At the very top of a domed ornamental cage, this piece joins the carrying ring to the cage and finishes the outline. Take the top of the embossed rosette as datum: the rosette is 0.6 mm thick with a 4.2 mm hole, and under it lies a crown disc tapped M4 through its 6.7 mm. The ring is 2.4 mm round wire bent to a mean diameter of 29.4 mm; it must swing freely from one side over the top to the other. It lifts 12.3 N, and a jerk may triple that. There are 56 mm of free height above the datum. Yearly need: 300.

A ball with a cross hole lets the ring swing over the top, and a stud below clamps the rosette on the crown disc. Everything but the hole is round, so it's turned from free-cutting brass and then cross-drilled.

The ball is 13.6 mm across, with its centre 14.4 mm above the rosette. The ring is curved, so the hole must be wider than its wire: over the hole's length the wire's inner side bows 1.6 mm, which makes 2.4 + 1.6 = 4.0 mm. I drill 4.5 mm.

A 13 mm collar spreads the clamping on the thin rosette. The M4 stud is 8.5 mm long and has 6 mm of thread in the disc; a 3 mm relief lets the collar seat. There a jerk of 37 N gives 37 / 7.1 = 5 MPa.

CAD program (build123d, mm):

```python
"""Finial."""

from build123d import *

CROWN_Z = 236.5
CROWN_H = 6.7
ROSETTE_T = 0.6
FINIAL_Z, BALL_Z, BALL_R, EYE_D = CROWN_Z + CROWN_H + ROSETTE_T, 258.2, 6.8, 4.5
CUT = Mode.SUBTRACT


def outline(points, plane=Plane.XY):
    """A closed outline; a third number rounds that corner."""
    with BuildSketch(plane) as sketch:
        Polygon(*[p[:2] for p in points], align=None)
        for x, y, *radius in points:
            if radius:
                fillet(sketch.vertices().sort_by_distance((x, y, 0))[0], radius[0])
    return sketch.sketch


def half(profile):
    return outline(profile, Plane.XZ)


def drill(at, along, d, depth, point=False):
    """The room that a drill leaves, from at, to depth at its full diameter."""
    with BuildPart() as hole:
        revolve(half([(0, -0.6), (d / 2, -0.6), (d / 2, depth), (0, depth + 0.3 * d * point)]))
    return Plane(at, z_dir=along) * hole.part


BALL_H, FINIAL_COLLAR = BALL_Z - FINIAL_Z, 2.1
FINIAL_STUD, FINIAL_RELIEF = 8.5, 1.3  # M4 stud
FINIAL = [(0, -FINIAL_STUD), (1.5, -FINIAL_STUD), (2, 0.5 - FINIAL_STUD), (2, -FINIAL_RELIEF), (1.5, -FINIAL_RELIEF), (1.5, 0),
          (6.5, 0), (6.5, FINIAL_COLLAR), (4.3, FINIAL_COLLAR, 1.1), (3.2, BALL_H - 5.5), (0, BALL_H - 5.5)]


def finial_section():
    with BuildSketch(Plane.XZ) as section:
        add(outline(FINIAL))
        with Locations((0, BALL_H)):
            Circle(BALL_R)
        split(bisect_by=Plane.YZ)
        fillet(section.vertices().sort_by_distance((3.2, BALL_H - 6, 0))[0], 1.1)
    return section.sketch


with BuildPart() as finial:
    revolve(finial_section())
    add(drill((0, -BALL_R, BALL_H), (0, 1, 0), EYE_D, 2 * BALL_R), mode=CUT)

result = finial.part
```
